- Clamps the outer ring of a motor's fixed bearing into its hub, from behind.
- Bearing: 25 x 52 x 15. Its outer ring covers diameters 43.4 to 52; the seal and inner ring inside that must stay free.
- The ring's rear face stands 0.2 mm proud of the hub and of the ribs that carry the screws.
- Threads: three M3, 8 mm deep, on a 73 mm circle at 0°, 120° and 240°.
- The rotor can push the ring rearward with 98 N. The ring must not shift.
- Live winding begins 6.1 mm behind the ring's face. Keep 3 mm clear of it, screw heads included.
- Inside a closed motor, up to about 90 °C.
- 20,000 a year.

Winding clearance leaves 3.1 mm for plate and screw heads together. That points to a flat 3 mm steel plate with countersunk screws that finish flush. S355 is blanked and pierced in one compound die, then drilled, countersunk and zinc plated.

The bore is 46 mm. It bears on the outer ring only and clears the seal, which begins inside 43.4 mm. The body is 60 mm round, and three lobes of 5 mm radius reach out to the screws, with 4 mm fillets where they join.

The screws stand outside the ring, so tightening them bends the plate across the 0.2 mm step and it acts as a stiff spring. I estimate 850 N of clamp, to be tested, against the 98 N that tries to move the ring. The countersinks are 6.72 mm at 90° over 3.4 mm holes.

The model, in OpenSCAD:

```openscad
// Bearing retainer.

$fn = 192;

CLEAR_3 = 3.4;
RETAINER_PCD = 73;
RETAINER_T = 3;
RETAINER_BORE = 46;
RETAINER_D = 60;
RETAINER_LOBE = 5;
RETAINER_SINK = 6.72;

eps = 0.01;

module plate() {
    // fillets where the lobes meet the disc
    offset(r = -4) offset(delta = 4) {
        circle(d = RETAINER_D);
        for (k = [0:2])
            rotate(120 * k)
                hull()
                    for (x = [RETAINER_PCD / 2 - 10, RETAINER_PCD / 2])
                        translate([x, 0]) circle(r = RETAINER_LOBE);
    }
}

// countersunk screw hole, top face at z = RETAINER_T
module screw_hole() {
    sink_depth = (RETAINER_SINK - CLEAR_3) / 2;  // 90 degree countersink

    translate([0, 0, -eps])
        cylinder(d = CLEAR_3, h = RETAINER_T + 2 * eps);
    translate([0, 0, RETAINER_T - sink_depth])
        cylinder(r1 = CLEAR_3 / 2, r2 = RETAINER_SINK / 2 + eps, h = sink_depth + eps);
}

module bearing_retainer() {
    difference() {
        linear_extrude(RETAINER_T) plate();
        translate([0, 0, -eps])
            cylinder(d = RETAINER_BORE, h = RETAINER_T + 2 * eps);
        for (k = [0:2])
            rotate(120 * k)
                translate([RETAINER_PCD / 2, 0, 0]) screw_hole();
    }
}

bearing_retainer();
```
